Please design the rod-end head of a 17 bar air cylinder, 1,000 a year. Datum: its shoulder on the guide block, z toward the tube.

- **Block:** 25.4 mm pocket, floor 5.5 mm thick with a 15.9 mm hole; a 5/8-18 nut, 5.5 mm thick, clamps below. A nut on the rod comes up to z = -18.7.
- **Tube:** 19.05 bore, 20.64 outside, rolled on, visible from z = 19.8.
- **Rod:** 6.35 mm, with a 9.5 x 2.4 U-cup and a bush 11.1 x 9.5 long.
- **Piston:** lands at z = 31. Its 8 mm boss reaches z = 14.5 through a floating cushion seal, 8 x 11 x 2.3.
- **Port:** 1/8 NPT at z = 9.5; the fitting ends 3.65 mm from the axis.
- **Needle:** No. 4-48, 1.5 mm seat, 3.6 mm O-ring bore, at z = 10.5, 140° from the port, 6 mm off axis. It must stay captive.

Axial load is 485 N, and an estimated 5.4 kN in a hard landing.

Nearly everything here is round or a straight drilling, so the head is turned from 6061-T6 bar and cross-drilled. The 21.9 mm body clears the pocket by 1.75 mm all round.

The nose is 12.7 mm long. Bush and rod seal both enter from its end, so the bush closes the seal's gland. At the other end a 19.07 mm spigot presses into the tube. The tube's end is rolled into a groove with a 60° wall, and a ridge of the head is folded over it.

The boss runs in an 8.75 mm bore, close enough to back the cushion seal's heel. The seal's groove is 3 mm wide, so the seal floats 0.7 mm; a 2 mm slot across the groove lets incoming air past. Trapped air leaves by a 1.8 mm drilling to the needle. The mouth of the needle's bore is staked to a ring 0.74 mm thick, which keeps the needle in.

The model, in build123d:

```python
"""Front head."""

import math
from collections import namedtuple
from build123d import *

INCH = 25.4
BELOW = (Align.CENTER, Align.CENTER, Align.MAX)
Thread = namedtuple("Thread", "d pitch drill")
NEEDLE_THREAD = Thread(2.85, INCH / 48, 2.35)  # No. 4-48 UNF
NOSE_THREAD = Thread(INCH * 5 / 8, INCH / 18, 14.5)  # 5/8-18 UNF
PORT_THREAD = Thread(9.85, INCH / 27, INCH * 11 / 32)  # 1/8-27 NPT, ASME B1.20.1: it tapers from 10.24 to 9.65, and is drawn plain between these
EDGE = 0.3  # edge break and lead-in
SEAL_LEAD = 30  # degrees a side, on the cone that leads a seal into its bore
BORE = 0.75 * INCH
TUBE_D = INCH * 13 / 16
TUBE_WALL = (TUBE_D - BORE) / 2
HEAD_D, HEAD_BODY, HEAD_CHAMFER = 21.9, 15.5, 0.6
BAND_D, BAND_END = 20.9, 18.2
BAND_START = HEAD_BODY + (HEAD_D - BAND_D) / 2
FRONT_HEAD_L = 31
SPIGOT_D, SPIGOT_LEAD = BORE + 0.02, 0.5  # the tube is pressed on
NOSE_L = INCH / 2
NOSE_CHAMFER = 1
BUSH_D = INCH * 7 / 16
BUSH_SEAT = 10
ROD_CLEAR, ROD_GLAND_LEAD = 6.8, 0.2
BOSS_BORE, BOSS_BORE_Z = 8.75, 13  # takes the front cushion boss
CUSHION_WALL = 1.3  # between a head's inner face and its cushion seal
BREAKAWAY_W, BREAKAWAY_DEPTH = 2, 0.5  # slot that lets air under the seated piston
RETURN_REACH, RETURN_SHORT = 2, 0.2  # the return slot runs past the cushion seal's groove on both sides, and stops short of its floor
NOTCH_D, LIP_D, LIP_CREST, LIP_END = 19.4, 20.3, 19.2, 19.6
SEAM_START, SEAM_END, SEAM_ROOT, SEAM_SLOPE = 18.65, 20.6, 17.4, 60  # the groove; the straight tube butts on its start
SEAM_FOOT = SEAM_END - (BORE - SEAM_ROOT) / 2 / math.tan(math.radians(SEAM_SLOPE))
SEAM_RING = SEAM_ROOT + 2 * TUBE_WALL
FRONT_PORT_Z = 9.5
PORT_MOUTH = 12.6
PORT_TAP, PORT_DRILL = 9.8, 11.3
Needle = namedtuple("Needle", "z angle outlet_angle outlet_at")
FRONT_NEEDLE = Needle(FRONT_PORT_Z + 1, 140, 50, -5.3)  # reached through the back of the block, which a host's wall must leave open
NEEDLE_OFFSET = 6
SPOT_D = 5
SPOT_AT, GLAND_AT, GLAND_D = 7, 1.6, 3.6  # floors of the spot face and of the O-ring's bore
GLAND_LEAD = 0.35  # the cone's mouth is wider than the fitted O-ring, and has metal all round it
NEEDLE_TAP_AT, CHAMBER_AT, NEEDLE_SEAT_D = -2.8, -3.7, 1.5
BYPASS_D, BYPASS_R, BYPASS_AT, BYPASS_SHORT = 1.8, 7, -2.6, 0.4  # it leads from the inner face to the needle's chamber
OUTLET_D, OUTLET_L, OUTLET_PAST = 1.6, 8, 0.4
NEEDLE_END_AT = 4.6
NEEDLE_RANGE = 720
STAKE_AT = NEEDLE_END_AT + NEEDLE_THREAD.pitch * NEEDLE_RANGE / 360
STAKE_SINK, STAKE_D = 0.6, 2.7  # a ring punch sinks the spot face and closes the mouth all round, to a hole for a 2.5 blade
BOSS_D = 8
ROD_D = INCH / 4
Seal = namedtuple("Seal", "bore d h groove")
ROD_CUP = Seal(ROD_D, INCH * 3 / 8, 2.4, 2.9)
FRONT_CUSHION = Seal(BOSS_D, 11, 2.3, 3)  # it floats in its groove as a check valve
ROD_GLAND_Z = BUSH_SEAT - NOSE_L


def point_length(d, angle=118):
    """Length of a drill's point."""
    return d / 2 / math.tan(math.radians(angle / 2))


def bore(d, depth, start=0):
    """A flat-bottomed hole under each location."""
    with Locations((0, 0, -start)):
        Cylinder(d / 2, depth, align=BELOW, mode=Mode.SUBTRACT)


def drill(d, depth):
    """A blind hole that ends in the drill's point."""
    bore(d, depth)
    with Locations((0, 0, -depth)):
        Cone(0, d / 2, point_length(d), align=BELOW, mode=Mode.SUBTRACT)


def countersink(d, size=EDGE):
    """A 90 degree lead-in at the mouth of a hole."""
    Cone(d / 2 - size, d / 2 + size, 2 * size, align=BELOW, mode=Mode.SUBTRACT)


def lead_length(size):
    return size / math.tan(math.radians(SEAL_LEAD))


def seal_lead(d, size):
    """The cone that leads a seal into a bore."""
    Cone(d / 2 - size, d / 2 + size, 2 * lead_length(size), align=BELOW, mode=Mode.SUBTRACT)


def half_section(points):
    """The half section of a turned piece from (diameter, z) corners."""
    with BuildSketch(Plane.XZ) as section:
        with BuildLine():
            Polyline([(d / 2, z) for d, z in points], close=True)
        make_face()
    return section.sketch


def top(z):
    return Plane.XY.offset(z)


def underside(z=0):
    return Plane((0, 0, z), x_dir=(1, 0, 0), z_dir=(0, 0, -1))


def radial(angle, r, z):
    """A plane at radius r that looks away from the axis, so many degrees round from the port."""
    way = Vector(math.sin(math.radians(angle)), -math.cos(math.radians(angle)), 0)
    return Plane(way * r + Vector(0, 0, z), x_dir=(0, 0, 1), z_dir=way)


def chord(needle, at):
    """A plane on a needle's axis that looks out along it."""
    plane = radial(needle.angle, at, needle.z)
    return Plane(plane.origin + radial(needle.angle + 90, 0, 0).z_dir * NEEDLE_OFFSET, x_dir=plane.x_dir, z_dir=plane.z_dir)


def bypass_angle(needle_angle):
    return needle_angle + 90 - math.degrees(math.asin(BYPASS_AT / BYPASS_R))


def return_slot(seal):
    """Length and depth of the slot across a cushion seal's groove."""
    return seal.d + 2 * RETURN_REACH, CUSHION_WALL + seal.groove - RETURN_SHORT


def head_outline(length, rolled):
    """A head from its outer face to its inner face: with its lip after rolling, or as turned, with the ridge that becomes the lip."""
    lip = [(NOTCH_D, BAND_END), (LIP_D, LIP_CREST), (LIP_D, LIP_END), (SEAM_RING, LIP_END), (SEAM_RING, SEAM_START)]
    ridge = [(HEAD_D, BAND_END), (HEAD_D, SEAM_START)]
    return [(0, 0), (HEAD_D - 2 * HEAD_CHAMFER, 0), (HEAD_D, HEAD_CHAMFER), (HEAD_D, HEAD_BODY), (BAND_D, BAND_START), (BAND_D, BAND_END),
            *(lip if rolled else ridge),
            (SEAM_ROOT, SEAM_START), (SEAM_ROOT, SEAM_FOOT), (SPIGOT_D, SEAM_END),
            (SPIGOT_D, length - 2 * SPIGOT_LEAD), (SPIGOT_D - 2 * SPIGOT_LEAD, length), (0, length)]


def air_ways(length, port_z, cavity, floor, seal, needle):
    """Cuts a head's cavity, cushion seal groove and port, and the way past the needle."""
    with Locations(top(length)):
        bore(cavity, length - floor)
        countersink(cavity)
        bore(seal.d, seal.groove, CUSHION_WALL)
    with Locations(radial(0, HEAD_D / 2, port_z)):
        drill(PORT_THREAD.drill, PORT_DRILL)
        bore(PORT_THREAD.d, PORT_TAP)
        countersink(PORT_THREAD.d, (PORT_MOUTH - PORT_THREAD.d) / 2)
    with Locations(chord(needle, HEAD_D / 2)):
        bore(SPOT_D, HEAD_D / 2 - SPOT_AT)
    with Locations(chord(needle, SPOT_AT)):
        bore(GLAND_D, SPOT_AT - GLAND_AT)
        seal_lead(GLAND_D, GLAND_LEAD)
        bore(NEEDLE_THREAD.d, SPOT_AT - NEEDLE_TAP_AT)
        drill(NEEDLE_THREAD.drill, SPOT_AT - CHAMBER_AT)
        drill(NEEDLE_SEAT_D, SPOT_AT - needle.outlet_at)
    with Locations(chord(needle, needle.outlet_at).origin), Locations(radial(needle.outlet_angle, OUTLET_L, 0)):
        drill(OUTLET_D, OUTLET_L + OUTLET_PAST)
    with Locations(top(length)), PolarLocations(BYPASS_R, 1, bypass_angle(needle.angle) - 90):
        drill(BYPASS_D, length - needle.z - BYPASS_SHORT)
        Box(2 * BYPASS_R, BREAKAWAY_W, BREAKAWAY_DEPTH, align=BELOW, mode=Mode.SUBTRACT)
    slot_l, slot_depth = return_slot(seal)
    with BuildSketch(top(length)) as slot:  # trapped air seats the seal's heel on the groove's floor; incoming air lifts it and passes round it here
        SlotOverall(slot_l, BREAKAWAY_W, rotation=bypass_angle(needle.angle) - 90)
    extrude(slot.sketch, amount=-slot_depth, mode=Mode.SUBTRACT)


def stake(needle):
    """The full ring that is staked over the needle, from the metal round the mouth of its bore."""
    with Locations(chord(needle, SPOT_AT)):
        Cylinder(GLAND_D / 2 + GLAND_LEAD / 2, SPOT_AT - STAKE_AT, align=BELOW)
        bore(SPOT_D, STAKE_SINK)
        bore(STAKE_D, SPOT_AT - STAKE_AT)


rolled = True

with BuildPart() as head:
    revolve(half_section(head_outline(FRONT_HEAD_L, rolled)), Axis.Z)
    Cylinder(NOSE_THREAD.d / 2, NOSE_L, align=BELOW)
    chamfer(head.faces().sort_by(Axis.Z)[0].edges(), NOSE_CHAMFER)
    with Locations(underside(-NOSE_L)):
        bore(BUSH_D, BUSH_SEAT)
        countersink(BUSH_D)
        bore(ROD_CLEAR, NOSE_L + FRONT_HEAD_L)
    with Locations(underside(ROD_GLAND_Z)):  # the rod seal's gland, open toward the nose
        bore(ROD_CUP.d, ROD_CUP.groove)
        seal_lead(ROD_CUP.d, ROD_GLAND_LEAD)
    air_ways(FRONT_HEAD_L, FRONT_PORT_Z, BOSS_BORE, BOSS_BORE_Z, FRONT_CUSHION, FRONT_NEEDLE)
    if rolled:
        stake(FRONT_NEEDLE)

result = head.part
```
